A glowing band round a robot's waist tells shoppers what it is doing. Design its front half. Positions are from the middle between the drive wheels, with left and right as seen from the front.

- It stands on a flat deck and may be bonded to it. The shell above begins 14.5 mm higher, with a 3 mm wall that leans inward by about 0.3 mm in its first 5 mm, and must be kept in line by the band.
- Its outer face continues the shell: 275 mm to each side, 285 mm ahead, gently bowed, with 45 mm corners.
- It starts on the left, 65 mm behind the middle, and ends on the right beside a mast whose near side is 75 mm ahead of the middle.
- The light source is a flexible LED strip, 10 mm wide and 2 mm thick. Its lead, 3 mm thick, leaves it at the front, 122 mm to the right of the middle.
- Single LEDs should not show as dots.
- 150 a year.

To hide the dots, light needs some distance and a diffusing wall. I rout the band from 19.05 mm opal polycarbonate plate, so that diffuser, strip holder and shell guide are one piece. At 150 a year a mould this wide is hard to justify, and a router follows the outline directly.

The ring is 17.5 mm wide. A groove, 6.5 mm wide and open at the top, leaves a 2 mm floor and a 3 mm inner wall. The strip sticks to that wall and shines outward, across about 4.5 mm of air and 8 mm of opal plastic. The groove runs out at both ends, but the band's rear half and the mast stand too close there for the lead, so it rises through the open top.

The visible face is 14 mm high, which leaves 0.5 mm under the shell. Above it a lip, set back 4.5 mm, rises 5 mm more inside the shell's 3 mm wall and keeps it in line. The play is 1.5 mm at the shell's lower edge and, as the shell leans inward, about 1.2 mm at the lip's top. At the right the band stops about 2 mm short of the mast.

CAD program (FreeCAD, mm):

```python
"""Front light band."""

import math
import FreeCAD as App
import Part
from FreeCAD import Vector

BOW, SEAM = 4000, 2  # radius of the bowed faces; gap between covers
BAND_Z = 254
SHELL_Z = 268
BAND_PLAN = (275, -285, 292, 45, 45)
SPLIT_Y = 65
BAND_W, LIP_IN, LIP_TOP, LED_GROOVE, LED_FLOOR, LED_RUN_OUT = 17.5, 4.5, 273.05, (8, 14.5), 2, 5
MAST_Y = 45
MAST_HALF = 120
UP = Vector(0, 0, 1)


def outline(points):
    """A face from corners (x, y)."""
    corners = [Vector(x, y, 0) for x, y in points]
    return Part.Face(Part.makePolygon(corners + corners[:1]))


def plan(half, front, rear, r_front, r_rear, inset=0):
    """The body seen from above: four bowed faces and four round corners."""
    half, long, mid, big = half - inset, (rear - front) / 2 - inset, (front + rear) / 2, BOW - inset
    side, nose, corner = Vector(half - big, 0, 0), Vector(0, long - big, 0), {}
    way = (nose - side).normalize()
    for j, r in ((-1, r_front - inset), (1, r_rear - inset)):
        hub = (side + nose) * 0.5 + Vector(-way.y, way.x, 0) * math.sqrt((big - r) ** 2 - (nose - side).Length ** 2 / 4)
        a, b = (hub - nose).normalize(), (hub - side).normalize()
        for i in (-1, 1):
            corner[i, j] = [Vector(i * p.x, mid + j * p.y, 0) for p in (hub + a * r, hub + (a + b).normalize() * r, hub + b * r)]
    points = [
        *corner[1, -1], Vector(half, mid, 0),
        *corner[1, 1][::-1], Vector(0, mid + long, 0),
        *corner[-1, 1], Vector(-half, mid, 0),
        *corner[-1, -1][::-1], Vector(0, mid - long, 0),
        corner[1, -1][0],
    ]
    return Part.Wire([Part.Arc(*points[k:k + 3]).toShape() for k in range(0, 16, 2)])


def band_half(way, outer, inner, play=0.25):
    """One half of a ring that follows the light band's outline, from the side seam round to the mast."""
    keep = outline([
        (-300, SPLIT_Y + way * play),
        (0, SPLIT_Y + way * play),
        (0, MAST_Y + way * (MAST_HALF + SEAM + play)),
        (300, MAST_Y + way * (MAST_HALF + SEAM + play)),
        (300, way * 320),
        (-300, way * 320),
    ])
    ring = Part.Face(plan(*BAND_PLAN, outer)).cut(Part.Face(plan(*BAND_PLAN, inner)))
    return ring.common(keep).Faces[0]


way = -1

band = band_half(way, 0, BAND_W).extrude(UP * (SHELL_Z - BAND_Z))
lip = band_half(way, LIP_IN, BAND_W).extrude(UP * (LIP_TOP - BAND_Z))  # the lip locates the shell
band = band.fuse(lip).removeSplitter()

# the LED strip sticks to its inner wall and shines outward
groove = band_half(way, *LED_GROOVE, -LED_RUN_OUT).extrude(UP * (LIP_TOP - BAND_Z))
groove.translate(UP * LED_FLOOR)
band = band.cut(groove).removeSplitter()

result = band
Part.show(result)
```
